Users of a roughness tester change its pickup by hand, in gloves and oil mist, by plugging it into this part, which hangs on a spring leaf and swings under 1° each way. Measured from the mouth and axis, the pickup brings a 7.97 mm spigot 10 mm long, with a lug below at its end, 1.9 mm wide and reaching 4.6 mm from the axis, and three pins 5 mm ahead of it; a 7.95 mm connector, 5 mm long with a like lug and 2 mm solder tails, has its face 10.7 mm in, and an earth wire is soldered on. The leaf lies 2 mm above the axis, with two M2 screws 45 mm back and 4.4 mm apart; the carrier's face is 58 mm back, with a 3.8 mm hole on the axis, and its tongue reaches forward to 28 mm, 2 mm below the axis. The surrounding channel has a 6 mm radius, and yearly need is 1,500.

The bore sets how true the pickup sits, so this is a turned part: brass C360, 9.5 mm across, then milled. Nickel-plated brass takes the earth wire's solder and stands the oil mist.

The 8 mm bore gives the spigot 0.03 mm of play. A keyway 2 mm wide runs along the underside and flares to 4 mm at the mouth, so a gloved hand need only aim roughly. The lug is more than 5 mm into it before the pins reach the connector, so they cannot meet it twisted. Behind the connector the bore narrows to 7 mm, and this shoulder takes the push of plugging in. From 16.5 mm the top is cut away, so the wires can leave.

Further back only a tang 3.3 mm thick remains. The leaf sits on top, and the carrier's tongue passes 0.7 mm below. A 3 mm tail ends 2 mm inside the carrier's hole with about 0.4 mm all round; in a knock it bears there and spares the leaf.

CAD program (FreeCAD, mm):

```python
"""Sleeve. Its bore carries the pickup's spigot, and its flared keyway turns the pickup upright before the pins meet."""

import FreeCAD as App
import Part
from FreeCAD import Vector

CARRIER_X = 118
LEAF_YS = (-2.2, 2.2)
LEAF_HOLE_X = 13
LEAF_Z = 7.4
TIP_X = -4
REACH = 22
TRUNK_Z = 5.4
TRUNK_D = 9.5
TRUNK_L = 35
TRUNK_BORE = 8
MOUNT_HEAD = 7
SPIGOT_L = 10
LEAD_IN = 0.45
MOUNT_X = TIP_X + REACH
KEYWAY_W = 2
LUG = (2, 1.9, 4.6)
SOCKET_X, SOCKET_L = SPIGOT_L + 0.7, 5
SLEEVE_X = MOUNT_X + MOUNT_HEAD + TRUNK_L
SLEEVE_ROOM = (7, 24)
TANG_XS = (16.5, 25.5)
TANG_Z = 4.1
TAIL_D = 3
TANG_SCREW_X = CARRIER_X - LEAF_HOLE_X - SLEEVE_X
TAIL_X, SLEEVE_L = TANG_SCREW_X + 2.5, CARRIER_X + 2 - SLEEVE_X
X, Z = Vector(1, 0, 0), Vector(0, 0, 1)


def holes(part, way, points, d, depth):
    """Sinks holes into the face that looks along a way."""
    for point in points:
        part = part.cut(Part.makeCylinder(d / 2, depth, Vector(*point), -way))
    return part


def keyway(part, x, depth):
    """A slot in the underside, from the end of a tube at x."""
    slot = Part.makeBox(depth, KEYWAY_W, TRUNK_D, Vector(x, -KEYWAY_W / 2, -TRUNK_D))
    end = Part.makeCylinder(KEYWAY_W / 2, TRUNK_D, Vector(x + depth, 0, -TRUNK_D))
    return part.cut(slot.fuse(end).removeSplitter())


sleeve = Part.makeCylinder(TRUNK_D / 2, TAIL_X, Vector(0, 0, 0), X)
sleeve = sleeve.fuse(Part.makeCylinder(TAIL_D / 2, SLEEVE_L - TAIL_X, Vector(TAIL_X, 0, 0), X))
sleeve = holes(sleeve, -X, [(0, 0, 0)], TRUNK_BORE, SOCKET_X + SOCKET_L)
sleeve = holes(sleeve, -X, [(0, 0, 0)], *SLEEVE_ROOM)
sleeve = sleeve.cut(Part.makeCone(TRUNK_BORE / 2 + LEAD_IN, TRUNK_BORE / 2, LEAD_IN, Vector(0, 0, 0), X))
for x, z in ((TANG_XS[0], LEAF_Z - TRUNK_Z), (TANG_XS[1], TANG_Z - TRUNK_Z - TRUNK_D)):
    sleeve = sleeve.cut(Part.makeBox(SLEEVE_L, TRUNK_D, TRUNK_D, Vector(x, -TRUNK_D / 2, z)))
sleeve = holes(sleeve, Z, [(TANG_SCREW_X, y, LEAF_Z - TRUNK_Z) for y in LEAF_YS], 2, LEAF_Z - TANG_Z)
sleeve = keyway(sleeve, 0, SOCKET_X + LUG[0])
corners = [(KEYWAY_W, 0), (0, KEYWAY_W), (-KEYWAY_W, 0), (0, -KEYWAY_W), (KEYWAY_W, 0)]
flare = Part.Face(Part.makePolygon([Vector(x, y, -TRUNK_D) for x, y in corners]))
sleeve = sleeve.cut(flare.extrude(Vector(0, 0, TRUNK_D)))

result = sleeve.removeSplitter()
Part.show(result)
```
